When a satellite's solar wing is folded for launch, the middle of the leaf next to the body must rest on an equipment case 3.9 mm behind it. The two legs of a hold-down cord pull the leaf toward the case through 5.5 mm holes, 10 mm to either side of the resting point, and with the shaking of launch they press up to 100 N on it. The leaf is a circuit board with bare lands on that face, and the case is painted metal. The support stays on the leaf when the wing opens. Two a year are enough.

A short stub between the cord's legs is all that is needed. It has to insulate, because a metal one could join the board's lands to the case, and it has to be stiff, so that the cord stays tight. Phenolic laminate rod does both, and is drilled and parted on a lathe.

The length is the gap itself, 3.9 mm. The outside is 5 mm, which leaves 4.75 mm to the edge of each cord hole. With its 2 mm bore the stub has 0.785 x (5² - 2²) = 16.5 mm² of section, so 100 N presses with 6 MPa, little for the laminate and for the board.

It is glued to the leaf and only touches the case, so nothing holds the wing back when the cord is cut.

The part in OpenSCAD (millimetres):

```openscad
// Case snubber. The right wing's seat on the attitude case, between the cord's legs.

$fn = 96;
eps = 0.01;

DEPTH = 100;
RECESS = 1;
WEB = 3;
OUTER = DEPTH / 2 - RECESS;
BOARD_T = 1.6;
RIGHT_ROOT = [102, -54];
LEAF_BASE = 2.5;
BRACKET_BASE = -OUTER - RIGHT_ROOT[1];
SNUBBER_D = 5;
SNUBBER_BORE = 2;
STOWED_GAP = BRACKET_BASE - LEAF_BASE - BOARD_T;  // from the folded leaf to the outer face of the body's frame; the case lies behind that frame's wall, which is WEB thick and has a window here
outside = SNUBBER_D;
bore = SNUBBER_BORE;
length = STOWED_GAP + WEB;

difference() {
    cylinder(d = outside, h = length);
    translate([0, 0, -eps])
        cylinder(d = bore, h = length + 2 * eps);
}
```
